The tray is the lower half of a slide-in battery case for a toy quadcopter, 200,000 a year, changed by hand and dropped now and then. Measured in mm from the middle of the case's front face at its underside, y toward the tail: the bay is 24.5 wide and its end wall stops the case at y 0; the lid meets the tray at z 5.5, and the closed case is 48 long. Inside lie a cell 20 x 35 x 8 from y 10.4 on, and a protection board 20 x 8.5 x 0.8 with its underside at z 3.0 and 1.6 holes at x ±8.2, y 3.1. The board's socket, 10 wide and 3.4 high, faces forward, centred at z 5.5, with its mouth at y 1.0. The bay's blade header meets it there: its flange, 9.4 wide and 3.4 high, stands 0.9 into the case's front at the same height. The lid brings a triangular weld ridge 0.5 wide and 0.4 high, 0.4 in from the outside, and a rib that bears on the socket's top. A thumb pushes the tail with 20 N.

The case is 24 mm wide, which gives 0.25 mm of play on each side of the bay. Walls of 1 mm leave room for the cell lying flat on the floor. The thumb's 20 N runs forward through floor and sides, some 33 mm² in section, at about 0.6 MPa.

Injection moulded ABS is chosen because it welds ultrasonically, which closes the case for good without screws. The rim has a step 0.17 mm deep behind a 0.4 mm outer land, to take the melt and keep it off the sliding faces.

The board stands on two posts with 2.2 mm shoulders at z 3.0, and 1.5 mm pegs through its holes keep it from sliding when the blades are pushed in. That push acts above the board and would tip it; the lid's rib on the socket keeps it down on the shoulders. The pegs are chamfered for easy loading. A window in the front wall, 10.2 mm wide and open to the joint, clears the lower half of the socket, so the board drops straight in from above. It also lets in the header's flange: with the case against one side of the bay, 5.1 - 4.7 - 0.25 = 0.15 mm is left beside it.

The part in CadQuery (millimetres):

```python
"""Pack tray. The middle of the case's front face at its underside lies at (0, -12.5, -11.6); y runs toward the tail, z up."""

import cadquery as cq

WALL = 0.9
RIB_DRAFT = 0.6
PEG = 1.5
LEAD_IN = 0.3
BELLY = -12.5
BAY_FLOOR = BELLY + WALL
FIT = 0.1  # gap between mouldings that lie side by side
PACK_L = 48
PACK_H = 11
PACK_W = 24
PACK_FRONT = -12.5
PACK_PLAY = 0.25
PACK_WALL = 1
PACK_SPLIT = BAY_FLOOR + PACK_H / 2
WELD_LAND, WELD_DEPTH = 0.4, 0.17  # the outer land, and the step behind it that takes the weld's melt
PACK_SOCKET = (10, 6, 3.4)
BOARD_T = 0.8
GUARDIAN_Z = PACK_SPLIT - PACK_SOCKET[2] / 2 - BOARD_T
GUARDIAN_PINS = [(-8.2, -9.4), (8.2, -9.4)]


def pack_outline(inset):
    """The pack's outline at its joint, drawn in by inset."""
    outline = cq.Sketch().rect(PACK_W - 2 * inset, PACK_L - 2 * inset).vertices().fillet(1.2)
    return cq.Workplane("XY", origin=(0, PACK_FRONT + PACK_L / 2, PACK_SPLIT)).placeSketch(outline)


skin = pack_outline(0).extrude(-PACK_H / 2, taper=RIB_DRAFT).faces("<Z").edges().fillet(0.8)
room = pack_outline(PACK_WALL).extrude(-(PACK_H / 2 - PACK_WALL), taper=RIB_DRAFT)
weld_step = pack_outline(WELD_LAND).extrude(-WELD_DEPTH)

pack_window = cq.Workplane("XY", origin=(0, PACK_FRONT, PACK_SPLIT)).box(
    PACK_SOCKET[0] + 2 * FIT, 3, PACK_SOCKET[2] + 2 * (PACK_PLAY + FIT)
)

pins = cq.Workplane("XY", origin=(0, 0, GUARDIAN_Z)).pushPoints(GUARDIAN_PINS)
posts = pins.circle(1.1).extrude(-(GUARDIAN_Z - BAY_FLOOR - WALL / 2))
pegs = pins.circle(PEG / 2).extrude(BOARD_T + 0.5).faces(">Z").edges().chamfer(LEAD_IN)

tray = skin.cut(room).cut(weld_step).cut(pack_window).union(posts).union(pegs)

result = tray
```
